- Joins the deck of a wafer aligner's lift to the runner on its upright rail.
- Datum: the spindle's axis, with y to the rear; z = 0 at the deck's underside.
- Deck: 6 mm thick, with three 3.4 mm holes at x = -16, 0 and 16, y = -27, for M3 screws from above.
- Runner: 20 mm wide, centred on x = 0, z = -17.5; its face is at y = -31. Four M3 threads, 3 mm deep, at ±7.5 across and ±8 in height.
- A pulley 42 mm in diameter turns on the axis.
- A hose fork 22 x 10 mm bears on the plane y = -23, centred at z = -45.5, with two M3 threads at x = ±7.5 and mid-height. Its screws must be reached from the front.
- A sensor's two standoffs, with M3 studs, start from that plane at x = 24.5, z = -22 and -40.
- A fixed pedestal, 13 mm in diameter, stands at x = -27.5, y = -22. With the lift down, the plate below is at z = -54.5.
- Worst load: the runner jams while a cylinder pushes the deck up with 62 N at x = -40, y = 0.
- 15 to 35 °C, clean air; 300 a year.

Between the runner's face and the pulley's rim there are 10 mm. A plate 8 mm thick uses that and leaves 2 mm to the pulley. It is milled from aluminium, because the runner needs a flat seat.

A ledge 1 mm proud stands beside the runner. The runner is pushed against it, which sets the lift square without measuring.

The runner's screws come from the rear, with heads sunk 4.5 mm. That leaves 3.5 mm under the head, so a 6 mm screw enters the 3 mm threads by 2.5 mm. The fork's screws are sunk from the front, where a key can reach them.

The plate runs from x = -20, 1 mm clear of the pedestal, to x = 30, to carry the sensor. Its height of 50.5 mm backs the whole fork and stays 4 mm above the plate below.

With the runner jammed, 62 N x 27 mm = 1.7 N m. Across the upper screw holes, 38 x 8² / 6 = 405 mm³, so 4 MPa, plus 1 from the sideways offset.

CAD program (OpenSCAD, mm):

```openscad
// Lift back. The origin lies on the spindle's axis, level with the part's lower edge: 50.5 below the deck's underside, the brief's z = 0.
// Values named _Z are heights above the machine's floor.

$fn = 96;

eps = 0.01;
SIDES = [-1, 1];

// M3
M3 = 3;
PITCH = 0.5;
CLEARANCE = 3.4;
COUNTERBORE = 6;
THREAD_DEPTH = 8;  // of blind holes

EDGE_BREAK = 0.3;
CARRIAGE_Z = 114;
CARRIAGE_H = 35;
SLOT_SENSOR_PITCH = 18;
LIFT_STROKE = 15;  // the cylinder's whole stroke: its piston stops on its own rubber bumpers, so that no thrust passes through the guide
PLATE_Z = CARRIAGE_Z + CARRIAGE_H;
PLATE_T = 6;
PLATE_TOP = PLATE_Z + PLATE_T;
CYLINDER_L = 37;
PISTON_ROD_OUT = 3.5;
PISTON_ROD_TOP = PLATE_TOP + CYLINDER_L + PISTON_ROD_OUT + LIFT_STROKE;
FLOAT_FLANGE_T = 14;
DECK_Z = PISTON_ROD_TOP + FLOAT_FLANGE_T;
// rear face, from the spindle's axis
BACK_Y = -23;
BACK_T = 8;
BACK_X = [-20, 30];
BACK_Z = 174;
BACK_FRONT = BACK_Y - BACK_T;
DECK_SCREWS_X = [-16, 0, 16];
BACK_SINK = 4.5;
RUNNER_W = 20;
RUNNER_Z = 207;
RUNNER_HOLES = [for (i = SIDES, j = SIDES) [i * 7.5, j * 8]];
DATUM_LEDGE = 1;  // the runner is pushed against it, so that the lift runs square to the deck
LOCK_NUT_TOP = DECK_Z - 0.5;
LOCK_NUT_H = 8;
PULLEY_L = 16;
PULLEY_Z = LOCK_NUT_TOP - LOCK_NUT_H - 0.5 - PULLEY_L;
DISC_T = 1;
DISC_H = 6.5;
DISC_Z = PULLEY_Z - DISC_H;
SPIN_HOME_X = 24.5;
SPIN_HOME_Z = DISC_Z + DISC_T / 2;
FORK_H = 10;
FORK_SCREW_X = 7.5;

height = DECK_Z - BACK_Z;

// Turns a hole that goes down from z = 0 into the rear or the front face.
module from_rear() rotate([-90, 0, 0]) children();
module from_front() rotate([90, 0, 0]) children();

// A hole down from z = 0.
module drilled(d, depth) {
    translate([0, 0, -depth]) cylinder(d = d, h = depth + eps);
}

// A blind thread, with the tap drill running on for two pitches.
module tapped() {
    drilled(M3 - PITCH, THREAD_DEPTH + 2 * PITCH);
    drilled(M3, THREAD_DEPTH);
}

// A screw hole through the given depth, with its head sunk.
module counterbored(sink, depth) {
    drilled(CLEARANCE, depth + eps);
    drilled(COUNTERBORE, sink);
}

// The full block, with the edges of its rear face broken.
module blank() {
    width = BACK_X[1] - BACK_X[0];
    depth = BACK_T + DATUM_LEDGE;
    translate([BACK_X[0], BACK_FRONT - DATUM_LEDGE, 0]) hull() {
        cube([width, depth - EDGE_BREAK, height]);
        translate([EDGE_BREAK, 0, EDGE_BREAK])
            cube([width - 2 * EDGE_BREAK, depth, height - 2 * EDGE_BREAK]);
    }
}

difference() {
    blank();

    // seat of the runner, beside the datum ledge
    translate([-RUNNER_W / 2, BACK_FRONT - BACK_T, -eps])
        cube([BACK_X[1] + RUNNER_W / 2 + eps, BACK_T, height + 2 * eps]);

    // runner screws
    for (p = RUNNER_HOLES)
        translate([p[0], BACK_Y, RUNNER_Z - BACK_Z + p[1]])
            from_rear() counterbored(BACK_SINK, BACK_T);

    // fork screws
    for (side = SIDES)
        translate([side * FORK_SCREW_X, BACK_FRONT - DATUM_LEDGE, FORK_H / 2])
            from_front() counterbored(BACK_SINK + DATUM_LEDGE, BACK_T + DATUM_LEDGE);

    // M3 threads for the studs of the sensor's standoffs
    for (j = SIDES)
        translate([SPIN_HOME_X, BACK_Y, SPIN_HOME_Z - BACK_Z + j * SLOT_SENSOR_PITCH / 2])
            from_rear() drilled(M3, BACK_T + eps);

    // deck screws
    for (x = DECK_SCREWS_X)
        translate([x, BACK_Y - BACK_T / 2, height]) tapped();
}
```
